The grey back cover of a robot hand gets a dark field on one side, purely for its looks; two are needed a year. In the hand's frame, with x forward, y to the side and z up, the cover's side is flat at y = 42.8 mm. It rises from a ledge at z = 15.5, and from z = 49 it curves inward over the top with an 18 mm radius. At the front it ends at x = 61.5. There, and below the ledge, the cover steps out to y = 45. At the back it turns through an edge of 7 mm radius into a rear wall that would meet the side at x = 34, at an inside angle of 100°. The field should reach round both curves. It carries no load, and nothing passes close by on the outside. From within, a slot for the little finger's motors is cut through the rear wall and into the 7 mm round: at x = 35 it is open from about z = 41 to 53, and it reaches forward to x = 36.7. The tail of one motor turns in it.

The field has to lie close on a surface that curves at the top and at the back, so a flat sheet would not do. A printed PA12 pane takes the curved shape directly. It is painted black and glued on.

It is 1 mm thick everywhere: its inner face is the cover's surface and its outer face runs parallel to it.

The outline runs from x = 35 to 60.5 and from z = 17 to 58. It stops 1 mm short of the step at the front and 1.5 mm above the ledge, so small errors in placing it do not make it ride up on either. At the back it covers part of the 7 mm round, and at the top part of the 18 mm one. Its back edge bridges the motor slot, by up to 1.7 mm over a height of about 12 mm. So short a lip keeps its shape without support, but the motor turns only about 0.5 mm from it: the glue must stop 2 mm short of the slot, so that none is squeezed onto the motor.

The corners are rounded, 2 mm at the bottom, 3 mm at the upper front and 8 mm at the upper back.

The model, in CadQuery:

```python
"""Side window. Lies on the dome's side, and follows it round its top and back."""

import cadquery as cq

PALM_TWIST = 10  # the fingers close toward the thumb
SHELL_SEAM = 78
SHELL_BACK, DOME_FRONT, DOME_SIDE, DOME_LEDGE, DOME_ROUND, PANE = 26, 61.5, 42.8, 15.5, 7, 1
DOME_SECTION = ((-51.5, -20), (DOME_SIDE, -20), (DOME_SIDE, 63, 18), (-10, 77, 90), (-51.5, 73, 14))


def back_dome(inset):
    section = cq.Workplane("YZ").polyline([corner[:2] for corner in DOME_SECTION]).close()
    if inset:
        section = section.offset2D(-inset, "intersection")
    dome = section.extrude(SHELL_SEAM)
    for y, z, radius in DOME_SECTION[2:]:
        dome = dome.edges(cq.selectors.NearestToPointSelector((SHELL_SEAM / 2, y, z))).fillet(radius - inset)

    behind = (
        cq.Workplane("XY")
        .box(SHELL_BACK + inset + 50, 200, 200, centered=(False, True, True))
        .translate((-50, 0, 0))
        .rotate((0, 0, 0), (0, 0, 1), -PALM_TWIST)
    )
    return dome.cut(behind).faces("<X").edges("not <Z").fillet(DOME_ROUND - inset)


pane = (
    cq.Workplane("XY")
    .box(DOME_FRONT - 1 - 35, 20, 58 - (DOME_LEDGE + 1.5), centered=False)
    .translate((35, 30, DOME_LEDGE + 1.5))
    .edges("|Y and <Z").fillet(2)
    .edges("|Y and >X and >Z").fillet(3)
    .edges("|Y and <X and >Z").fillet(8)
)

window = back_dome(-PANE).intersect(pane).cut(back_dome(0))

result = window
```
